Two of these beams, 1,200 a year, run the length of a sack gripper and carry everything that hangs from it. Measured from the beam's middle, it bolts up to a plate with M8 screws at ±120 mm, and carries below it at ±350 mm two pillow blocks with feet 127 mm long, bolts 95 mm apart and, at a shaft 33 mm lower, up to 1,100 N down and 2,100 N along the beam each; the blocks' seats lie 80 mm under the plate. A post bolts to its side with M8 screws 20 and 60 mm below the top, and valves and a cable distributor go on the sides wherever the lines run best, in a dusty hall.

So many things bolt on, some at places to be settled later, that a slotted profile beats a drilled tube. I take 40 × 80 mm aluminium profile with 8 mm slots, standing on edge. That fills the 80 mm between plate and blocks, and the two side slots lie 20 and 60 mm below the top, just where the post wants its screws.

The load hangs 230 mm beyond the plate's screws: 1,100 N × 0.23 m = 253 N m. The push along the beam acts 73 mm under its middle and bends it the other way, so I leave that relief out. Counting only the 4.5 mm lips of the top and bottom faces, the section modulus is about 10 cm³, so the bending stress is about 25 MPa.

The blocks' feet end 413.5 mm from the middle. A length of 900 mm leaves 36.5 mm past them at each end. The only work is two saw cuts, and the anodised skin stands up to the dust.

The part in build123d (millimetres):

```python
"""Beam. Its length runs along z from one end, so its middle lies at z = 450; its top faces +y."""

import math
from typing import NamedTuple
from build123d import *

class Seat(NamedTuple):
    """A round milled face or bore. Its floor lies on the plane, whose z points at the spindle."""
    plane: Plane
    d: float
    rise: float  # how far above the floor it is cleared
    inner: float = 0  # diameter that is open before milling
    fit: bool = False  # an H7 pilot, with a lead-in at its mouth


class Pocket(NamedTuple):
    """A milled oblong with round corners. The middle of its floor is the plane's origin."""
    plane: Plane
    x: float
    y: float
    rise: float
    corner: float = 10


class Notch(NamedTuple):
    """A V-shaped groove that runs along the plane's x."""
    plane: Plane
    long: float = 30
    deep: float = 2


def circle_of(d, count, start=0.0):
    return [(d / 2 * math.cos(a), d / 2 * math.sin(a)) for a in (math.radians(start + 360 * k / count) for k in range(count))]


def shifted(plane, spot):
    return Plane(plane.from_local_coords(spot), plane.x_dir, plane.z_dir)


STOCK = 3  # machining allowance
LEAD = 0.8  # lead-in chamfer
BEAM = (40, 80, 900)
SLOT_LIP = 4.5  # profile with slot 8


def shape(points):
    """A face on XY through (x, y) or (x, y, corner radius)."""
    face = Face(Wire.make_polygon([p[:2] for p in points]))
    for p in points:
        if len(p) > 2:
            face = face.fillet_2d(p[2], [face.vertices().sort_by_distance((*p[:2], 0))[0]])
    return face if face.normal_at().Z > 0 else -face


def spun(profile, at=Plane.XY):
    """The profile (r, z) revolved about the plane's z."""
    return at * Solid.revolve(Plane.XZ * shape(profile), 360, Axis.Z)


def prism(points, z0, z1, at=Plane.XY):
    return Solid.extrude(at.offset(z0) * shape(points), at.z_dir * (z1 - z0))


def oblong(x0, x1, y0, y1, r=0):
    return [(x, y, r) if r else (x, y) for x, y in ((x0, y0), (x1, y0), (x1, y1), (x0, y1))]


def core_drill(h):
    return round(h.d - h.pitch + 0.001, 1)


def drilled(h):
    """How deep the drill's full diameter goes."""
    return h.depth if h.through else h.depth + 2.5 * h.pitch


def cut(*solids):
    for solid in solids:
        add(solid, mode=Mode.SUBTRACT)


def machine(*features):
    """Takes seats, pockets, notches and holes out of the part that is being built."""
    for f in features:
        if isinstance(f, Pocket):
            cut(prism(oblong(-f.x / 2, f.x / 2, -f.y / 2, f.y / 2, f.corner), 0, f.rise + 0.5, f.plane))
            continue
        if isinstance(f, Notch):
            cut(f.plane * prism([(0, -f.deep), (f.deep + 1, 1), (-f.deep - 1, 1)], -f.long / 2, f.long / 2, Plane.YZ))
            continue
        if isinstance(f, Seat):
            r = f.d / 2
            mouth = [(r, f.rise - LEAD), (r + LEAD, f.rise), (r + LEAD, f.rise + 3 * STOCK), (0, f.rise + 3 * STOCK)] if f.fit else [(r, f.rise + 0.5), (0, f.rise + 0.5)]
            cut(spun([(0, 0), (r, 0), *mouth], f.plane))
            continue
        r, deep = (core_drill(f) if f.pitch else f.d) / 2, drilled(f)
        top = [(0, f.sink[1] + 1), (f.sink[0] / 2, f.sink[1] + 1), (f.sink[0] / 2, 0), (f.d / 2, 0)] if f.sink else [(0, 1), (f.d / 2, 1)]
        thread = [(f.d / 2, -f.depth), (r, -f.depth)] if f.pitch else []
        end = [(f.d / 2, -deep - 1), (0, -deep - 1)] if f.through else [*thread, (r, -deep), (0, -deep - 0.6 * r)]
        cut([spun(top + end, shifted(f.plane, spot)) for spot in f.spots])


def plate(points, thickness, *holes, windows=()):
    with BuildPart() as part:
        extrude(shape(points), amount=thickness, dir=(0, 0, 1))
        cut(*[prism(window, -1, thickness + 1) for window in windows])
        machine(*holes)
    return part.part


def beam_section():
    """Outline and hollows of a 40 x 80 profile with slot 8."""
    x, y = BEAM[0] / 2, BEAM[1] / 2
    half = [(4.1, 0), (4.1, SLOT_LIP), (10, SLOT_LIP), (10, 7), (4.8, 12.2)]
    slot = [(-along, deep) for along, deep in half] + half[::-1]
    side = [(x, 2 - y), *[(x - deep, at + along) for at in (-x, x) for along, deep in slot], (x, y - 2), (x - 2, y), *[(-along, y - deep) for along, deep in slot], (2 - x, y)]
    hollow = [(17, -7.5), (17, 7.5), (11.5, 7.5), (5, 13)]
    return side + [(-a, -b) for a, b in side], [[(5, -13), (11.5, -7.5), *hollow, (-5, 13), (-11.5, 7.5), *[(-a, -b) for a, b in hollow]], *[[(a, at + b) for a, b in circle_of(6.8, 16)] for at in (-x, x)]]


outline, hollows = beam_section()

result = plate(outline, BEAM[2], windows=hollows)
```
